- The friction piece of a spring-applied brake on a small motor shaft. It must hold at least 33 N mm with a good margin.
- Neighbours, measured from the fixed end plate's face: the magnet's face is at 4.92 mm. A steel armature, 1.8 mm thick, lies between disc and magnet and needs 0.12 mm of travel to release.
- The end plate has a 12 mm hole; the armature's is 5.6 mm.
- Drive: a 7 mm square hub whose corners lie on a 9 mm circle. The disc must slide along it freely.
- Three guide sleeves leave a 17.5 mm circle free.
- The springs press with 13.5 N in all.
- Turns at up to 3,000 rpm when released; it works dry, in a warm closed case.
- 5,000 a year.

Thickness follows from the gap: 4.92 − 1.8 − 0.12 = 3.00 mm. The disc is pressed from phenolic friction compound with its square hole, then faced on both sides to reach that size.

It is 17 mm across, close to what the sleeves allow, because torque grows with radius. Both faces are recessed 0.25 mm inside 13 mm, so only the outer ring rubs. That puts the mean radius at 7.5 mm and keeps the ring wholly on the end plate, outside its 12 mm hole. With a friction of 0.35 it holds 13.5 × 0.35 × 2 × 7.5 = 71 N mm, over twice the need. Pressure is 13.5 / 94 = 0.14 MPa.

The hole is 7.15 mm square with 0.8 mm corner radii. It slides on the hub with 0.15 mm of play, clears the hub's rounded corners and has no sharp corner to start a crack. The rim has 1 degree of draft.

The part in CadQuery (millimetres):

```python
"""Brake disc. It floats on the hub's square and rubs with the outer ring of each face."""

import math
import cadquery as cq

DRAFT_MOULD = 1  # mouldings
DISC_D, DISC_T, DISC_RING_IN, DISC_RECESS, DISC_PLAY, DISC_CORNER_R = 17, 3, 13, 0.25, 0.15, 0.8
BRAKE_HUB_AF = 7


def slope(degrees):
    return math.tan(math.radians(degrees))


# half section: drafted rim, and a recess with a 45 degree wall in each face
disc = (
    cq.Workplane("XZ")
    .polyline(
        [
            (0, DISC_RECESS),
            (DISC_RING_IN / 2 - DISC_RECESS * slope(45), DISC_RECESS),
            (DISC_RING_IN / 2, 0),
            (DISC_D / 2, 0),
            (DISC_D / 2 - DISC_T * slope(DRAFT_MOULD), DISC_T),
            (DISC_RING_IN / 2, DISC_T),
            (DISC_RING_IN / 2 - DISC_RECESS * slope(45), DISC_T - DISC_RECESS),
            (0, DISC_T - DISC_RECESS),
        ]
    )
    .close()
    .revolve(360, (0, 0), (0, 1))
)

square = (
    cq.Workplane("XY")
    .rect(BRAKE_HUB_AF + DISC_PLAY, BRAKE_HUB_AF + DISC_PLAY)
    .extrude(DISC_T)
    .edges("|Z")
    .fillet(DISC_CORNER_R)
)

result = disc.cut(square)
```
